When a child forces a toy robot's arm, the arm has to slip on its driven hub. This part turns with the arm and does the slipping. Datum: the hub's shoulder.
- Hub, of acetal: shoulder 11.7 mm across; from it runs a round stub, 9.0 mm at the root, with a cone of 9.7 mm easing the corner over 0.4 mm.
- A coil spring, 11.8 mm across in 1.2 mm wire, turns with the hub and presses the part on the shoulder with 30 N.
- Arm: a pocket 14.4 by 14.2 mm, square to the axis, from 0.5 mm behind the shoulder to 2.65 mm ahead of it. That is at the arm's parting, 11 mm to one side of the axis. The pocket narrows by its draft: 7 mm beyond the axis the 14.4 mm has become 14.06 mm, and it reaches from 0.12 mm behind the shoulder to 2.46 mm ahead.
- Slip at about 70 N mm, smoothly, without grease.
- Two per robot, so 200,000 a year.

The torque comes from two rubbing faces, hub and spring, both at about 5.3 mm radius. 70 N mm then needs a friction of 70 / (2 × 30 × 5.3) = 0.22. Dry acetal is near that on the spring's steel, at about 0.2, and it starts to slip without a jerk, so I mould the disc in acetal and leave both faces plain. On the acetal hub it is nearer 0.3, which puts the slip at 30 × 5.3 × (0.2 + 0.3) = 80 N mm, a little high. Dry acetal on acetal can also squeak and wear, so smooth slip is not yet shown: it must be tried on the first mouldings, and if they squeak, the disc has to be moulded in another plastic, such as PBT.

A square is the simplest key: 14 mm wide with 1 mm corners, it cannot turn in the pocket. But at the narrow end it has only 0.06 mm to spare, and disc and pocket can each be 0.05 mm off, so some discs would jam: the disc must be made 13.8 mm wide, which leaves 0.26 mm. It is 2.4 mm thick, which leaves it at least 0.06 mm free of the pocket's outer rib, and the pocket's inner face stays at least 0.12 mm behind the shoulder, so the spring's force goes into the hub and not into the arm.

The bore is 9.2 mm, free on the stub. Both its mouths are chamfered by about 0.45 mm. That clears the cone in the hub's corner, and lets the disc go on either way round. The shoulder still bears on a ring from 10.1 to 11.7 mm, at 30 / 27 = 1.1 MPa.

The part in CadQuery (millimetres):

```python
"""Clutch disc. Keyed in the upper arm, and pressed by the spring against the hub's shoulder."""

import cadquery as cq

PLAY = 0.2  # running fits of mouldings, on the diameter
LEAD_IN = 0.5
STUB_R = 4.5
CLUTCH_T = 2.4
CLUTCH_W = 14

disc = (
    cq.Workplane("XY")
    .box(CLUTCH_W, CLUTCH_W, CLUTCH_T, centered=(True, True, False))
    .edges("|Z")
    .fillet(1)
    .faces(">Z")
    .workplane()
    .hole(2 * STUB_R + PLAY)
)

# The lead-in of the bore, at both mouths
disc = (
    disc.edges("%CIRCLE")
    .edges(cq.selectors.RadiusNthSelector(-1))
    .chamfer(LEAD_IN + 0.05 - PLAY / 2)
)

result = disc
```
